- One span of a UAV's flap or aileron. Three spans, coupled end to end, make a surface 2.9 m long.
- It turns about a hinge line: 0 to 35° as a flap, ±20° as an aileron.
- The fixed wing ends 14 ahead of the hinge, and a spar stands 55 ahead. The wing's faces close in a straight wedge to a trailing edge 160 behind the hinge, and the surface must continue them.
- End ribs 9.5 thick are welded to both ends; there are 946 between their outer faces.
- The drive's torque enters at one end: 45 N m in service, 70 N m peak. Air load is about 250 N.
- Rain and sea air.
- 288 a year.

The section is the same from end to end and I need about 270 m of it a year, so an extrusion in 6063-T6 pays. A folded and riveted sheet would need a seam on every span.

The nose is an arc of 23 mm radius about the hinge. Whatever the angle, its gap to the fixed wing stays the same. From there two flat faces run to a 3.2 mm trailing edge.

Walls are 2.4 mm. The closed cell encloses about 4,200 mm², so 70 N m gives 70,000 / (2 × 4,200 × 2.4) = 3.5 MPa of shear. Strength isn't the limit; the wall has to extrude straight and take a weld. A web 35 mm behind the hinge ties the two faces together, and the last 20 mm or so are solid, where a hollow would be too thin to extrude.

The bar is sawn square to 927 mm, which leaves room for both ribs.

CAD program (OpenSCAD, mm):

```openscad
// Outer surface. One span of an outer flap or an aileron.

$fn = 96;

LUG = 9.53;
JOINER = 19.05;
JOINT_Y = 2900;
PANEL_Y = [JOINT_Y, 5830];  // joints of the skins
NOSE_R = 23;
SURFACE_CHORD = 160;
EDGE_T = 3.2;
SURFACE_WALL = 2.4;
SURFACE_WEB_X = 35;
WEDGE = (NOSE_R - EDGE_T / 2) / SURFACE_CHORD;
BRACKET_W = 15.88;
BUSH_FLANGE = 1.5;
END_PLAY = 0.5;
HORN_Y = BRACKET_W + BUSH_FLANGE + END_PLAY;

END_GAP = 12;  // from a joint of the skins to the drive end of the hinge; half of it is left at the other end
spans = 3;
length = PANEL_Y[1] - END_GAP / 2 - (PANEL_Y[0] + END_GAP);
pitch = (length - 2 * HORN_Y + JOINER) / spans;
span = pitch - JOINER - 2 * LUG;

// A control surface's section, cut off square at end.
module surface_outline(inset = 0, end = SURFACE_CHORD) {
    half = NOSE_R - WEDGE * end - inset;
    hull() {
        circle(NOSE_R - inset);
        polygon([[0, 0], [end, -half], [end, half]]);
    }
}

module surface_section() {
    difference() {
        surface_outline();
        surface_outline(SURFACE_WALL, SURFACE_CHORD - 20);
    }
    translate([SURFACE_WEB_X, 0])
        square([SURFACE_WALL, 2 * (NOSE_R - WEDGE * SURFACE_WEB_X) - SURFACE_WALL], center = true);
}

rotate([-90, 0, 0])
    linear_extrude(span)
        surface_section();
```
